This part sits on top of the coil spring that presses an AGV's drive wheel to the floor. It must also act as the last stop when the wheel is pushed up too far.

Take the spring's upper end as datum. The spring is 30 mm outside and 25 inside, 70 long as fitted, and pushes up with 97 N. A fixed vertical M8 rod runs down its middle; an M8 nut, 13 across flats, bears on your part from above. At the spring's foot is an acetal ring, 24.5 outside with a 17 mm bore, its upper face 64 mm below the datum. As the wheel rises, the ring comes up, tips about 5 degrees and shifts 4 mm forward. Stop it when its rear edge has risen 17 mm, with about 280 N in the rod. Indoors. 400 a year.

Spring seat and stop share the rod's axis, so one turned piece can be both. Free-cutting steel turns quickly and takes the blows; zinc keeps it from rusting.

A flange 31 mm across and 3 mm thick carries the spring's end under the nut. Below it, a spigot of 24.5 mm, 6 mm long, centres the 25 mm coil. From there a neck hangs inside the spring and ends 47 mm below the datum: 64 − 47 = 17 mm, the rise asked for.

The neck is 16 mm across, which leaves 4.5 mm to the coils all round. That is less than the ring's 17 mm bore, but the ring has moved 4 mm forward by then, so its rear rim lands on the neck's end. A 9 mm bore passes the M8 rod and leaves a 3.5 mm wall. With the 280 N on one edge of the neck, that is 280 / 137 + 280 x 8 / 362 = 8 MPa.

CAD program (CadQuery, mm):

```python
"""Spring cap, drawn upside down: z = 0 is the spring's upper end, and the neck runs up from there. Fitted, the neck hangs inside the spring. The acetal ring at the spring's foot swings forward as it rises, and the rear of its rim lands on the neck's end."""

import cadquery as cq

CLEAR = {3: 3.4, 4: 4.5, 5: 5.5, 6: 6.6, 8: 9}
SEAT_FLANGE = 31
SEAT_T = 3
SEAT_SPIGOT = (24.5, 6)
NECK_D, NECK_L = 16, 47  # the neck is the last stop when the wheel is pushed up too far

SEAT_PROFILE = [(SEAT_SPIGOT[0] / 2 - 1, SEAT_SPIGOT[1]), (SEAT_SPIGOT[0] / 2, SEAT_SPIGOT[1] - 1), (SEAT_SPIGOT[0] / 2, 0), (SEAT_FLANGE / 2, 0), (SEAT_FLANGE / 2, -SEAT_T)]
CAP_PROFILE = [(NECK_D / 2, NECK_L), (NECK_D / 2, SEAT_SPIGOT[1]), *SEAT_PROFILE]

# (radius, z) points of a turned piece
cap = (
    cq.Workplane("XZ")
    .polyline([(CLEAR[8] / 2, NECK_L), *CAP_PROFILE, (CLEAR[8] / 2, -SEAT_T)])
    .close()
    .revolve(360, (0, 0, 0), (0, 1, 0))
)

result = cap
```
